- Closes the back of a chest-worn electronics hub and keeps tugs on the computer's cable away from its plug.
- Datum: middle of the hub, x sideways, z up, y = 0 on the back face of the metal frame that the cover lies on.
- Opening to close: 114 wide and 53 high, centred.
- A neck 24 wide passes out through it, from z = -20 to z = 9.
- Frame holes: 3.4 mm at x ±42, z ±19. Behind 5 mm of frame lie M3 threads, 6 deep.
- The cable is 4 mm thick and leaves the hub's underside at x = 0, 12 mm in front of the frame's back face.
- The wearer's chest is behind it; the nearest hardware there is 32 mm away.
- Indoor use, no structural load.
- 200 a year.

The cover only has to close a hole and hold a cable, so it is a 2 mm nylon plate. At 200 a year it is powder printed, which forms the cable clip in the same piece.

The plate is 113.4 x 52.4 mm, leaving 0.3 mm all round in the opening, and the cut-out leaves the same gap round the neck. Four 3.4 mm holes take M3 x 12 screws: 2 mm of cover and 5 mm of frame leave 5 mm in the thread.

The clip stands at x = 24, z = -18, beside the neck. The cable comes out below, loops up and snaps in from behind. Its bore is 3.8 mm for a 4 mm cable, so it grips along 10 mm, and the 3.2 mm mouth keeps the cable in. The clip's lips are 1.4 mm thick and reach only 2.9 mm past the middle of the bore, too short to spring: opening the mouth by 0.8 mm would strain them by about 10%. The cable's jacket has to squeeze through instead, so the cable must have a soft one. It is printed flat with the outer face up, so the clip's mouth is open to clear the powder.

The part in CadQuery (millimetres):

```python
"""Hub back cover. Here y = 0 is 24 mm in front of the frame's back face, on which the cover lies."""

import math

import cadquery as cq

CLEAR = {2: 2.2, 3: 3.4, 4: 4.5}
HUB_SEAM = 57
HUB_BACK = 26
HUB_TOP = 28.5
HUB_WALL = 2
CORE_BACK = 24
COVER_SPOTS = [(x, z) for x in (-42, 42) for z in (-19, 19)]
CLIP_AT, CLIP_BORE, CLIP_MOUTH, CLIP_WALL, CLIP_LENGTH = (24, -18), 3.8, 3.2, 1.4, 10  # the computer's 4 mm cable loops up through it and takes no pull to the plug
NECK_W = 24
NECK_BOTTOM = -20
BAR_TOP = 9

back = cq.Workplane("XZ", origin=(0, CORE_BACK, 0))
thickness = CORE_BACK - HUB_BACK  # negative: towards +y

plate = (
    back.rect(2 * HUB_SEAM - 0.6, 2 * (HUB_TOP - HUB_WALL) - 0.6)
    .extrude(thickness)
    .edges("|Y")
    .fillet(1)
)
neck = (
    back.center(0, (NECK_BOTTOM + BAR_TOP) / 2)
    .rect(NECK_W + 0.6, BAR_TOP - NECK_BOTTOM + 0.6)
    .extrude(thickness)
)
screws = back.pushPoints(COVER_SPOTS).circle(CLEAR[3] / 2).extrude(thickness)

# the clip's foot reaches into the plate
inner = CLIP_BORE / 2
outer = inner + CLIP_WALL
lip = CLIP_MOUTH / 2
inner_y = math.sqrt(inner**2 - lip**2)
outer_y = math.sqrt(outer**2 - lip**2)
half_angle = math.atan2(outer_y, lip) / 2
mid_x, mid_y = outer * math.cos(half_angle), outer * math.sin(half_angle)

clip = (
    cq.Workplane("XY", origin=(CLIP_AT[0], HUB_BACK + CLIP_BORE / 2, CLIP_AT[1]))
    .moveTo(-outer, -outer)
    .lineTo(outer, -outer)
    .lineTo(outer, 0)
    .threePointArc((mid_x, mid_y), (lip, outer_y))
    .lineTo(lip, inner_y)
    .threePointArc((0, -inner), (-lip, inner_y))
    .lineTo(-lip, outer_y)
    .threePointArc((-mid_x, mid_y), (-outer, 0))
    .close()
    .extrude(CLIP_LENGTH / 2, both=True)
)

result = plate.cut(neck).cut(screws).union(clip)
```
